Heights are from the lifter's face, up into the lifter.
- Job: hold a suction cup under a vacuum lifter and pass its air.
- Lifter: 40 H8 bore, 10 mm deep, mouth chamfered 1.5 mm. A 35 × 2.5 mm O-ring seals in it.
- Lock pin: needs a 5.5 mm hole on an 80 mm circle, a quarter turn from the screws. The cup must go on either way round.
- Two M6 shoulder screws, opposite on a 75 mm circle, seat at 0. Their shanks reach −7.5; the first 1.5 mm has no thread, and the 6 mm below it is threaded.
- Cup hub: 36 H8 socket, 1 mm deep, floor at −17.5. A 27 × 32 mm washer below that floor must be pressed.
- A hollow G3/4 screw comes up from the hub to +3.
- Load: 373 N straight down, 2.8 kN of clamping, knocks.
- Mass: under 200 g.
- 1,500 a year, without costly tooling.

The mass limit settles the material: the shape holds 61 cm³, which is 166 g in aluminium 6061-T6 and 480 g in steel. A die doesn't pay at this volume, so the flange is turned from a billet in two chuckings, then drilled, tapped and anodised.

The spigot is 39.96 mm across and 9.5 mm high, with a 1.2 mm lead-in. Its groove floor of 36 mm leaves 2 mm for the 2.5 mm cord, a squeeze of a fifth. The 1.2 mm root radius clears the chamfer of the lifter's bore.

The 95 mm disc is 6 mm thick at the rim and 7.5 mm under the screws, so the plate covers the full 6 mm of thread below each plain relief. Two pin holes let the cup lock either way round. Below, a 50 mm boss steps down to a 35.92 mm pilot. Its end lands on the socket floor and covers the washer.

The model, in build123d:

```python
"""Flange. Bayonet plate with sealing spigot above and cup boss below. Origin: the middle of the tool face."""

from build123d import *

TOOL_FACE_Z = 63.0
INSERT_FACE_Z = 46.5
PIPE_D = 26.441
DISC_D = 95.0
DISC_T = 6.0
DISC_EDGE = 0.3
DISC_UNDER_EDGE = 1.5
PAD_D = 83.0
PAD_H = 1.5  # the underside swells to give the screws one diameter of thread
PAD_DROP = DISC_T + PAD_H
SPIGOT_D = 39.96  # 40 f7, for the tool's 40 H8 bore
SPIGOT_H = 9.5
SPIGOT_LEAD = 1.2
SPIGOT_ROOT_R = 1.2
MOUTH_D = 33.5
GROOVE_D = 36.0  # squeezes the O-ring by a fifth in the tool's bore
GROOVE_W = 3.3
GROOVE_Z = 4.4
GROOVE_EDGE = 0.2  # spares the O-ring as it rolls in
BOSS_D = 50.0
BOSS_DROP = 13.0
BOSS_EDGE = 1.0
SOCKET_D = 36.0  # H8 pilot bore of the insert
SOCKET_DEPTH = 1.0
PILOT_PLAY = 0.08
PILOT_D = SOCKET_D - PILOT_PLAY
FOOT_DROP = TOOL_FACE_Z - INSERT_FACE_Z + SOCKET_DEPTH
SCREW_CIRCLE_D = 75.0
PIN_CIRCLE_D = 80.0
PIN_HOLE_D = 5.5
LEAD_IN = 0.3
SCREW_D = 6.0  # M6, tightened to 2.5 N m


def rim(part, d, z):
    """The round edge of that diameter at that height."""
    return [e for e in part.edges().filter_by(GeomType.CIRCLE)
            if abs(2 * e.radius - d) < 0.01 and (e.arc_center - Vector(0, 0, z)).length < 0.01]


under = (Align.CENTER, Align.CENTER, Align.MAX)
above = (Align.CENTER, Align.CENTER, Align.MIN)
with BuildPart() as flange:
    Cylinder(DISC_D / 2, DISC_T, align=under)
    Cylinder(SPIGOT_D / 2, SPIGOT_H, align=above)
    Cylinder(BOSS_D / 2, BOSS_DROP, align=under)
    Cylinder(PILOT_D / 2, FOOT_DROP, align=under)
    chamfer(rim(flange, DISC_D, 0), DISC_EDGE)
    chamfer(rim(flange, DISC_D, -DISC_T), DISC_UNDER_EDGE)
    with Locations((0, 0, -DISC_T)):
        Cone(PAD_D / 2, DISC_D / 2 - DISC_UNDER_EDGE, PAD_H, align=under)
    chamfer(rim(flange, SPIGOT_D, SPIGOT_H), SPIGOT_LEAD)
    chamfer(rim(flange, BOSS_D, -BOSS_DROP), BOSS_EDGE)
    chamfer(rim(flange, PILOT_D, -FOOT_DROP), LEAD_IN)
    fillet(rim(flange, SPIGOT_D, 0) + rim(flange, BOSS_D, -PAD_DROP) + rim(flange, PILOT_D, -BOSS_DROP), SPIGOT_ROOT_R)
    with BuildSketch(Plane.XZ):
        with Locations((GROOVE_D / 2, GROOVE_Z)):
            Rectangle(SPIGOT_D - GROOVE_D, GROOVE_W, align=(Align.MIN, Align.CENTER))
    revolve(axis=Axis.Z, mode=Mode.SUBTRACT)
    chamfer(rim(flange, SPIGOT_D, GROOVE_Z - GROOVE_W / 2) + rim(flange, SPIGOT_D, GROOVE_Z + GROOVE_W / 2), GROOVE_EDGE)
    with Locations((0, 0, SPIGOT_H)):
        CounterSinkHole(PIPE_D / 2, MOUTH_D / 2, counter_sink_angle=90)
    with PolarLocations(SCREW_CIRCLE_D / 2, 2):
        Hole(SCREW_D / 2)
    with PolarLocations(PIN_CIRCLE_D / 2, 2, start_angle=90):
        CounterSinkHole(PIN_HOLE_D / 2, PIN_HOLE_D / 2 + LEAD_IN, counter_sink_angle=90)

result = flange.part
```
